The last link of an elbow exercise brace holds the patient's hand and tilts at the wrist. Datum: the wrist pivot's axis, which runs across the arm; "out" counts from the arm's middle plane.

- The ring behind carries a lug with a 5.2 mm pivot hole. Its inner face is 32.8 mm out, and a 1 mm rubber friction washer, to be squeezed to 0.8, lies against it.
- A steel pivot post, with a 5 mm barrel, sits fixed in this part.
- The ring's face is 15 mm behind the pivot. Two blocks stand 7 mm forward from it, above and below; their facing flanks are 7.4 mm from the pivot's level at the foot and 8.0 at the tip. They must stop the tilt at 20° each way.
- The hand lies flat, about 70 mm wide, its middle 55 mm ahead. It has a 3 mm pad and a 20 × 1.5 mm strap that closes underneath.
- Load: 30 N outward at the hand.
- 3,000 a year.

A shell over the hand and round its outer edge leaves the inner side open, so the hand slides in sideways. The wall is 2.6 mm, with a 25 mm long strap slot near each end of the section.

A neck of the same moulding carries it. It starts 28 to 32 mm out, beside the friction washer, then cranks 6.7 mm outward to run into the shell's outer wall.

The neck is 4 mm thick and 19 wide at the pivot. There 30 N × 55 mm over the 14 × 4 mm left beside the hole gives about 45 MPa. Damp plain PA6 would be near its limit, so the part is PA6-GF30.

Behind the pivot the neck tapers to a tongue, 6 mm wide at its tip and 14 long. Its flanks slope by 25°, so after 20° of tilt they lie flat on the blocks, which slope by 5°.

The mould pulls across the hand, and a side core forms each strap slot.

The part in FreeCAD (millimetres):

```python
"""Hand shell. The origin is on the elbow's axis, in the arm's middle plane: x runs forward to the hand, -y out and z up. The wrist pivot's axis is at x = 215.8, z = -18."""

import math
import FreeCAD as App
import Part
from FreeCAD import Vector

FORE_Z = -15  # height of the ring's centre
RING_X = 186
GUIDE_W = 23
FLANGE_T = 3
RING_PLAY = 0.3
RING_DRAFT = 0.6
FLANGE_Z = GUIDE_W / 2 + RING_PLAY
LUG_OUT, LUG_T, LUG_R, LUG_DROP, LUG_L = 36, 3.2, 9.5, 3, 15
PIVOT_X, PIVOT_Z = RING_X + FLANGE_Z + FLANGE_T + LUG_L, FORE_Z - LUG_DROP
FRICTION_GAP = 0.8
PIVOT_D = 5
HAND_NECK_OUT, HAND_NECK_T = LUG_OUT - LUG_T - FRICTION_GAP, 4
HEEL_L, HEEL_HALF = 14, 3  # behind the pivot, the neck ends in a tongue that swings between the ring's two blocks
HAND_NECK_NEAR, HAND_NECK_FAR = HAND_NECK_T / 2 - HAND_NECK_OUT, -36.7
HAND_NECK_LINE = [(PIVOT_X - 20, HAND_NECK_NEAR, 0), (PIVOT_X + 16, HAND_NECK_NEAR - 6, -6), (PIVOT_X + 27, HAND_NECK_FAR + 6, 6), (PIVOT_X + 43, HAND_NECK_FAR, 0)]  # its crank: x, y, radius
NECK_RIBS, NECK_RIB_Z, NECK_RIB_L, NECK_RIB_W, NECK_RIB_H = (28, 31), -7.2, 11, 2, 0.5  # across the neck, past its crank; from the pivot
HAND_X = 271
HAND_L = 50
HAND_PITCH = 6
HAND_WALL = 2.6
HAND_LINE = [(-14, -35.6, 0), (-28, -25.5, -9.5), (-26, -21, -11.5), (12, -50, -53), (39, 6.5, 0)]  # y, z, radius
HAND_SLOTS, HAND_STRAP_X = [(26, 4.7, 1), (-24, -35.2, -1)], 3  # y, z and the side that each is open to
HAND_STRAP_W = 20

XZ = App.Placement(Vector(0, 0, 0), App.Rotation(Vector(1, 0, 0), 90))  # its normal is -y


def course(posts):
    """A band's heading from each post (x, y, radius) to the next. It turns left round a positive radius; 0 is an end."""
    return [math.atan2(b[1] - a[1], b[0] - a[0]) + math.asin((a[2] - b[2]) / math.dist(a[:2], b[:2])) for a, b in zip(posts, posts[1:])]


def turns(posts):
    """How far the band turns round each inner post, in radians."""
    ways = course(posts)
    return [(b - a) % math.tau if post[2] > 0 else -((a - b) % math.tau) for post, a, b in zip(posts[1:], ways, ways[1:])]


def track(posts, aside=0):
    """The lines and arcs that run so far to the right of the band's middle."""
    def spot(post, way):
        return Vector(post[0] + (post[2] + aside) * math.sin(way), post[1] - (post[2] + aside) * math.cos(way), 0)

    edges = []
    for a, b, way, turn in zip(posts, posts[1:], course(posts), [*turns(posts), 0]):
        edges.append(Part.LineSegment(spot(a, way), spot(b, way)).toShape())
        if turn:
            edges.append(Part.Arc(*(spot(b, way + turn * part) for part in (0, 0.5, 1))).toShape())
    return edges


def band(posts, thick, aside=0):
    """The section of a strap, wall or bent bar."""
    left, right = track(posts, aside - thick / 2), track(posts, aside + thick / 2)
    start = Part.LineSegment(left[0].Vertexes[0].Point, right[0].Vertexes[0].Point).toShape()
    end = Part.LineSegment(left[-1].Vertexes[-1].Point, right[-1].Vertexes[-1].Point).toShape()
    return Part.Face(Part.Wire([*left, end, *reversed(right), start]))


def outline(corners, inset=0):
    """The wire round a polygon with corners (x, y, radius), listed anticlockwise, and so far inside it."""
    bends = []
    for a, b, c in zip(corners[-1:] + corners[:-1], corners, corners[1:] + corners[:1]):
        way = math.atan2(b[1] - a[1], b[0] - a[0])
        turn = math.remainder(math.atan2(c[1] - b[1], c[0] - b[0]) - way, math.tau)
        middle = way + turn / 2
        radius = math.copysign(b[2], turn)  # negative in a hollow corner
        shift = (radius or inset) / math.cos(turn / 2)
        spot = Vector(b[0] - shift * math.sin(middle), b[1] + shift * math.cos(middle), 0)
        if radius:
            bends.append([spot + Vector(math.sin(w), -math.cos(w), 0) * (radius - inset) for w in (way, middle, way + turn)])
        else:
            bends.append([spot])

    edges = []
    for bend, following in zip(bends, bends[1:] + bends[:1]):
        if len(bend) == 3:
            edges.append(Part.Arc(*bend).toShape())
        edges.append(Part.LineSegment(bend[-1], following[0]).toShape())
    return Part.Wire(edges)


def slot(length, width, z=0):
    """The wire of a round-ended slot along x."""
    x, r = (length - width) / 2, width / 2
    return Part.Wire([
        Part.LineSegment(Vector(-x, -r, z), Vector(x, -r, z)).toShape(),
        Part.Arc(Vector(x, -r, z), Vector(x + r, 0, z), Vector(x, r, z)).toShape(),
        Part.LineSegment(Vector(x, r, z), Vector(-x, r, z)).toShape(),
        Part.Arc(Vector(-x, r, z), Vector(-x - r, 0, z), Vector(-x, -r, z)).toShape(),
    ])


def blade(place, length, width, shank):
    """A strap slot in a wall, as the tapered side core that forms it."""
    root = slot(length, width + 0.25, 7)
    inset = 12.5 * math.tan(math.radians(1))
    tip = slot(length - 2 * inset, width + 0.25 - 2 * inset, 7 - 12.5)
    core = Part.makeLoft([tip, root], True, True)
    core = core.fuse(Part.Face(root).extrude(Vector(0, 0, shank)))
    return core.transformed(place.toMatrix())


# its section: x across the hand, y up, z forward
HAND_PLANE = App.Placement(Vector(HAND_X, 0, -20), App.Rotation(Vector(0, 1, 0), -HAND_PITCH)) * App.Placement(Vector(0, 0, 20), App.Rotation(Vector(1, 1, 1), 120))


def hand_slot(y, z, way, shank=1):
    place = App.Placement(HAND_PLANE.multVec(Vector(y, z, HAND_STRAP_X)), App.Rotation(Vector(1, 0, 0), 0 if way > 0 else 180))
    return blade(place, HAND_STRAP_W + 5, 3.9, shank)


half = HAND_L / 2
wall = band(HAND_LINE, HAND_WALL).translated(Vector(0, 0, -half - 2)).extrude(Vector(0, 0, HAND_L + 4))
plan = Part.Face(outline([(-40, 8 - half, 0), (10, 0.5 - half, 40), (38, -half, 14), (38, half - 1, 4), (-40, half - 4, 0)]))
plan = plan.translated(Vector(0, 0, -60)).extrude(Vector(0, 0, 120)).transformed(XZ.toMatrix())
hand = wall.common(plan).transformed(HAND_PLANE.toMatrix())

neck_corners = [
    (-HEEL_L, HEEL_HALF, 0),
    (-HEEL_L, -HEEL_HALF, 0),
    (0, -LUG_R, 7),
    (13, -14.5, 7),
    (42, -13, 0),
    (42, 1, 0),
    (16, -1.5, 7),
    (7, 8, 7),
    (0, LUG_R, 7),
]
neck = Part.makeLoft([outline(neck_corners), outline(neck_corners, 12 * math.tan(math.radians(RING_DRAFT))).translated(Vector(0, 0, 12))], True, True)
neck = neck.transformed((XZ * App.Placement(Vector(PIVOT_X, PIVOT_Z, HAND_NECK_OUT - HAND_NECK_T), App.Rotation())).toMatrix())
neck = neck.common(band(HAND_NECK_LINE, HAND_NECK_T).translated(Vector(0, 0, -50)).extrude(Vector(0, 0, 100)))

rib = Part.makeLoft([slot(NECK_RIB_L, NECK_RIB_W), slot(NECK_RIB_L - 2 * NECK_RIB_H, NECK_RIB_W - 2 * NECK_RIB_H, NECK_RIB_H)], True, True)
ribs = []
for x in NECK_RIBS:
    place = XZ * App.Placement(Vector(PIVOT_X + x, PIVOT_Z + NECK_RIB_Z, HAND_NECK_T / 2 - HAND_NECK_FAR), App.Rotation(Vector(0, 0, 1), 90))
    ribs.append(rib.transformed(place.toMatrix()))

shell = hand.fuse(neck).multiFuse(ribs).removeSplitter()
shell = shell.cut(Part.makeCylinder((PIVOT_D - 0.05) / 2, 80, Vector(PIVOT_X, -40, PIVOT_Z), Vector(0, 1, 0)))
for spec in HAND_SLOTS:
    shell = shell.cut(hand_slot(*spec))

result = shell
Part.show(result)
```
